Two of these sit in each gear pump, 40,000 a year, one at either side of a meshing gear pair; each carries two journals in bought bushes (12 mm outside, 10 mm long) at 3 kN apiece and seals the gears' sides against oil at up to 230 bar. With the origin between the gear axes at y = ±9.75 mm and x toward the outlet, the gears are 23 mm over the tips, 15.1 mm at the roots and 13.4 mm wide, and their two tooth contacts, 4.46 mm apart in x, trap oil that must escape. The chamber has 23.06 mm bores joined by a 19 mm wide waist and is 36.5 mm long for both blocks and the gears, with 0.1 mm of end play; oil behind the block must press it lightly onto the gears, bounded by a rubber seal 1.95 mm high that, with its backing strip, is 2.1 mm wide.

The block must slide on steel gears and float in its chamber. It is 6061-T6 extrusion, with the thrust face hard anodised and lapped for wear. Outline, seats and thrust face are cut in one set-up to keep them square.

The 23 mm lobes have 0.03 mm of clearance, and the length is 11.5 mm. Bushes enter from the back, where the only lead-in is, so the thrust face keeps its full 1.56 mm land between seat and tooth roots.

Two reliefs, 5.6 mm wide with a 4 mm land between them, vent the trapped oil and join the ports only for a moment in mid-mesh. A 0.6 mm rebate leads outlet pressure round the rim.

On the back, an E-shaped groove 3 mm wide and 1.6 mm deep bounds the outlet pressure to an estimated 395 mm², against a mean of 360 mm² on the gear side. A channel feeds that zone, and two drains take the journals' leakage to the inlet.

CAD program (FreeCAD, mm):

```python
"""Bearing block. The thrust face is z = 0, the back with its seal groove z = BLOCK_L."""

import FreeCAD as App
import Part
from FreeCAD import Vector
from math import asin, atan2, cos, degrees, radians, sin, sqrt

MOUNT_Y = 71.9
SHAFT_Y = MOUNT_Y / 2 - 26.2
GROOVE_DEPTH = 1.6
BLOCK_D, BLOCK_L, BLOCK_WAIST_R = 23, 11.5, 3.5  # graded by length and matched to the body for 0.05 to 0.15 of end play
LINER_SEAT_D, LINER_LEAD = 12, 0.2  # H7, entered from the back, so that the thrust face keeps its whole land
VENT_LAND, VENT_W, VENT_DEPTH = 4, 5.6, 1.2  # reliefs for the oil trapped in the mesh: they reach the tooth roots, and stay open to it while it is squeezed
RIM_W, RIM_END_ANGLE = 0.6, 150  # rebate that leads outlet pressure round the tooth gaps: it bears on 346 to 377 mm2 of the thrust face, 360 in the mean
E_R, E_W, E_BIGHT_R, E_END_ANGLE = 8.4, 3, 1.4, 152  # balance seal groove: outlet pressure bears on 395 mm2 of the back, opposite its load on the thrust face
DRAIN_X, DRAIN_DEPTH, FEED_XS = -13, 1, (0, 10)  # the feed channel runs from the seal's bight out to the outlet side
SHAFTS = [(0, SHAFT_Y), (0, -SHAFT_Y)]


def polar(r, angle, about=(0, 0)):
    return about[0] + r * cos(radians(angle)), about[1] + r * sin(radians(angle))


def mirrored(points):
    """The points' image below the X axis, in reverse order."""
    return [(x, -y) for x, y in reversed(points)]


def arc_outline(points, z=0):
    """A closed outline of arcs; the points are its corners, with a point on each arc between them."""
    points = [Vector(x, y, z) for x, y in points]
    arcs = [
        Part.Arc(start, middle, end).toShape()
        for start, middle, end in zip(points[0::2], points[1::2], points[2::2])
    ]
    return Part.Face(Part.Wire(arcs))


def channel(start, end, depth):
    """A round-ended channel in the back, E_W wide, between the centres of its ends."""
    a, b = Vector(start[0], start[1], BLOCK_L), Vector(end[0], end[1], BLOCK_L)
    tip = (b - a).normalize() * (E_W / 2)
    side = Vector(-tip.y, tip.x, 0)
    outline = Part.Wire([
        Part.LineSegment(a - side, b - side).toShape(),
        Part.Arc(b - side, b + tip, b + side).toShape(),
        Part.LineSegment(b + side, a + side).toShape(),
        Part.Arc(a + side, a - tip, a - side).toShape(),
    ])
    return Part.Face(outline).extrude(Vector(0, 0, -depth))


def axis_angle(r):
    """How far below the horizontal a circle of radius r about the upper journal meets the X axis."""
    return degrees(asin(SHAFT_Y / r))


def block_points():
    """The figure-eight outline."""
    reach = BLOCK_D / 2 + BLOCK_WAIST_R
    waist, x = axis_angle(reach), sqrt(reach**2 - SHAFT_Y**2)
    upper = [polar(BLOCK_D / 2, angle, SHAFTS[0]) for angle in (-waist, 90, 180 + waist)]
    hollow = x - BLOCK_WAIST_R
    return upper + [(-hollow, 0)] + mirrored(upper) + [(hollow, 0), upper[0]]


def e_points():
    """The balance seal groove. Its bight passes between the journals, and its ends turn out to the rim."""
    rim, reach = BLOCK_D / 2, E_R + E_BIGHT_R
    x = -sqrt(reach**2 - SHAFT_Y**2)
    turn = degrees(atan2(SHAFT_Y, x))
    inner, outer = E_R - E_W / 2, E_R + E_W / 2
    corner = -axis_angle(outer)
    about = polar(rim, E_END_ANGLE, SHAFTS[0])
    start, end = E_END_ANGLE + 180, E_END_ANGLE + 80
    middle = (start + end) / 2
    upper = [
        polar(inner, -turn, SHAFTS[0]),
        polar(inner, (E_END_ANGLE - turn) / 2, SHAFTS[0]),
        polar(inner, E_END_ANGLE, SHAFTS[0]),
        polar(rim - inner, middle, about),
        polar(rim - inner, end, about),
        polar(E_W / 2, end - 90, polar(rim - E_R, end, about)),
        polar(rim - outer, end, about),
        polar(rim - outer, middle, about),
        polar(outer, E_END_ANGLE, SHAFTS[0]),
        polar(outer, (E_END_ANGLE + corner) / 2, SHAFTS[0]),
        polar(outer, corner, SHAFTS[0]),
    ]
    return mirrored(upper) + [(x - E_BIGHT_R - E_W / 2, 0)] + upper


def rim_points():
    """The cut that leaves the rebate, from the outlet side round both lobes."""
    r = (BLOCK_D + E_W) / 2 - RIM_W
    inner, outer = r - E_W / 2, r + E_W / 2
    upper = [
        polar(inner, -axis_angle(inner), SHAFTS[0]),
        polar(inner, (RIM_END_ANGLE - axis_angle(inner)) / 2, SHAFTS[0]),
        polar(inner, RIM_END_ANGLE, SHAFTS[0]),
        polar(E_W / 2, RIM_END_ANGLE + 90, polar(r, RIM_END_ANGLE, SHAFTS[0])),
        polar(outer, RIM_END_ANGLE, SHAFTS[0]),
        polar(outer, (RIM_END_ANGLE - axis_angle(outer)) / 2, SHAFTS[0]),
        polar(outer, -axis_angle(outer), SHAFTS[0]),
    ]
    return mirrored(upper) + upper[1:]


block = arc_outline(block_points()).extrude(Vector(0, 0, BLOCK_L))
for x, y in SHAFTS:
    seat = Part.makeCylinder(LINER_SEAT_D / 2, BLOCK_L, Vector(x, y, 0))
    lead = Part.makeCone(
        LINER_SEAT_D / 2, LINER_SEAT_D / 2 + LINER_LEAD, LINER_LEAD, Vector(x, y, BLOCK_L - LINER_LEAD)
    )
    block = block.cut(seat).cut(lead)

# The seal groove, and the channel that feeds it from the outlet
groove = arc_outline(e_points(), BLOCK_L).extrude(Vector(0, 0, -GROOVE_DEPTH))
feed = channel((FEED_XS[0], 0), (FEED_XS[1], 0), GROOVE_DEPTH)
block = block.cut(groove).cut(feed)

# Drains from both journals to the inlet
for shaft in SHAFTS:
    block = block.cut(channel((DRAIN_X, 0), shaft, DRAIN_DEPTH))

rebate = arc_outline(rim_points()).extrude(Vector(0, 0, VENT_DEPTH))
block = block.cut(rebate)
for x in (-VENT_LAND / 2 - BLOCK_D / 2, VENT_LAND / 2):
    vent = Part.makeBox(BLOCK_D / 2, VENT_W, VENT_DEPTH, Vector(x, -VENT_W / 2, 0))
    uprights = [edge for edge in vent.Edges if edge.BoundBox.ZLength > VENT_DEPTH / 2]
    block = block.cut(vent.makeFillet(E_W / 2, uprights))

result = block.removeSplitter()
Part.show(result)
```
